All the cables of a robot's forearm branch at the elbow, and they need a sealed box there.

Datum: a 28 mm cable hole in the elbow's flat pad. Directions: across, and up. The pad reaches from 58 mm left to 34 right, and from 23 below to 61 above. Higher up, a round barrel of 74 mm radius passes 1 mm behind the pad's plane, its axis 85 mm above the hole. So the box can only be screwed down on the pad.

Inside goes a terminal block of 84 x 36 x 32 mm, held by two M3 screws 72 mm apart and reachable while every cable stays connected. It carries the motors' 200 V; the elbow is earthed. Motor cables leave through the pad's hole. The main harness arrives from outside through an M32 fitting. Three more cables use M16 glands, and two plug-in leads use M16 sockets. Loads are only cable pull and the arm's motion. IP54, with welding spatter. 400 a year.

The terminal block must be reachable with all cables connected, so no fitting may sit on the lid. I mill the box from a 6061 block, 104 x 164 x 60 mm with walls of 7 mm or more, and divide it into two rooms that open into each other.

The lower room is open toward the pad, over the cable hole, and closed on the outside. Its outer wall holds the M32 fitting, so the harness enters there and turns up into the second room. That room has a closed floor over the barrel and opens outward under a flat lid. The terminal block stands on the floor.

The three M16 holes are in the upper end wall and the two socket holes in the side wall, so opening the lid disturbs none of them. Four M5 screws hold the box down around the lower room, where the pad is. Their heads are sunk, bearing 10 mm below the outer face. The box is tumbled and painted, but the seats of the four M5 heads must stay bare: there is 200 V inside, and these screws earth the box to the elbow.

CAD program (OpenSCAD, mm):

```openscad
/*
Harness box. Stays on the elbow with all its glands. The harness comes in at the closed end, over the pad's cable hole, and turns into the terminal room under the lid.

The origin is the middle of the box's face on the pad: x to the right, y up, z away from the pad. The cable hole is at (6, -59).
*/

$fn = 96;
eps = 0.01;

PITCH = [[3, 0.5], [4, 0.7]];
CLEARANCE = 5.5;
COUNTERBORE = 10;
SHEET = 3;
JUNCTION = [104, 164, 60];
JUNCTION_WALL = 8;
LID_V = -30;
BOX_GLAND_AT = [-5, -54];
TERMINAL_V = 24;
USER_GLANDS = [-25, 0, 25];
WRIST_SOCKETS = [-8, 58];
JUNCTION_SCREWS = corners(78, 34, -5, -57);
JUNCTION_SCREW_GRIP = 50;
LID_SCREWS = corners(92, 100, 0, 26);
TERMINAL_SCREWS = [[-36, TERMINAL_V], [36, TERMINAL_V]];
HARNESS_GLAND = 32;
USER_GLAND = 16;
WRIST_SOCKET = 16;

function corners(du, dv, u = 0, v = 0) =
    [for (c = [[1, 1], [-1, 1], [-1, -1], [1, -1]]) [u + c[0] * du / 2, v + c[1] * dv / 2]];

module oblong(u0, u1, v0, v1, r) {
    translate([u0 + r, v0 + r])
        offset(r = r)
            square([u1 - u0 - 2 * r, v1 - v0 - 2 * r]);
}

// The thread for a screw, down from the face at z = 0: blind, with the drill's run-out and point.
module tapped(d, length, grip) {
    pitch = lookup(d, PITCH);
    r = d / 2;
    core = (d - pitch) / 2;
    end = -(length - grip + 2 * pitch);
    floor_z = end - 2 * pitch;
    rotate_extrude()
        polygon([
            [0, 0.3], [r, 0.3], [r, end], [core, end],
            [core, floor_z], [0, floor_z - core * tan(20)]
        ]);
}

// The clearance hole for a screw, counterbored from the head's seat up.
module drilled(grip, sunk) {
    translate([0, 0, -0.5])
        cylinder(d = CLEARANCE, h = grip + 0.5 + eps);
    translate([0, 0, grip])
        cylinder(d = COUNTERBORE, h = sunk);
}

// A hole down from the face at z = 0.
module hole(d, depth = JUNCTION_WALL + 3) {
    translate([0, 0, -depth])
        cylinder(d = d, h = depth + eps);
}

// The harness in the closed end, the three M16 glands in the upper end wall, the two sockets in the left side wall.
module glands() {
    translate([BOX_GLAND_AT[0], BOX_GLAND_AT[1], JUNCTION[2]])
        hole(HARNESS_GLAND);
    for (u = USER_GLANDS)
        translate([u, JUNCTION[1] / 2, JUNCTION[2] / 2])
            rotate([-90, 0, 0])
                hole(USER_GLAND);
    for (v = WRIST_SOCKETS)
        translate([-JUNCTION[0] / 2, v, 24])
            rotate([0, -90, 0])
                hole(WRIST_SOCKET);
}

module junction_pocket() {
    oblong(JUNCTION_WALL - JUNCTION[0] / 2, JUNCTION[0] / 2 - JUNCTION_WALL,
           LID_V + JUNCTION_WALL, JUNCTION[1] / 2 - JUNCTION_WALL, 9);
}

module junction_entry() {
    oblong(-36, 26, -75, -6, 9);
}

difference() {
    linear_extrude(JUNCTION[2])
        oblong(-JUNCTION[0] / 2, JUNCTION[0] / 2, -JUNCTION[1] / 2, JUNCTION[1] / 2, 8);

    translate([0, 0, -eps])
        linear_extrude(JUNCTION[2] - JUNCTION_WALL + eps)
            junction_entry();
    translate([0, 0, JUNCTION_WALL])
        linear_extrude(JUNCTION[2])
            junction_pocket();

    glands();

    for (p = JUNCTION_SCREWS)
        translate(p)
            drilled(JUNCTION_SCREW_GRIP, JUNCTION[2]);
    for (p = LID_SCREWS)
        translate([p[0], p[1], JUNCTION[2]])
            tapped(4, 10, SHEET);
    for (p = TERMINAL_SCREWS)
        translate([p[0], p[1], JUNCTION_WALL])
            tapped(3, 20, 16);
}
```
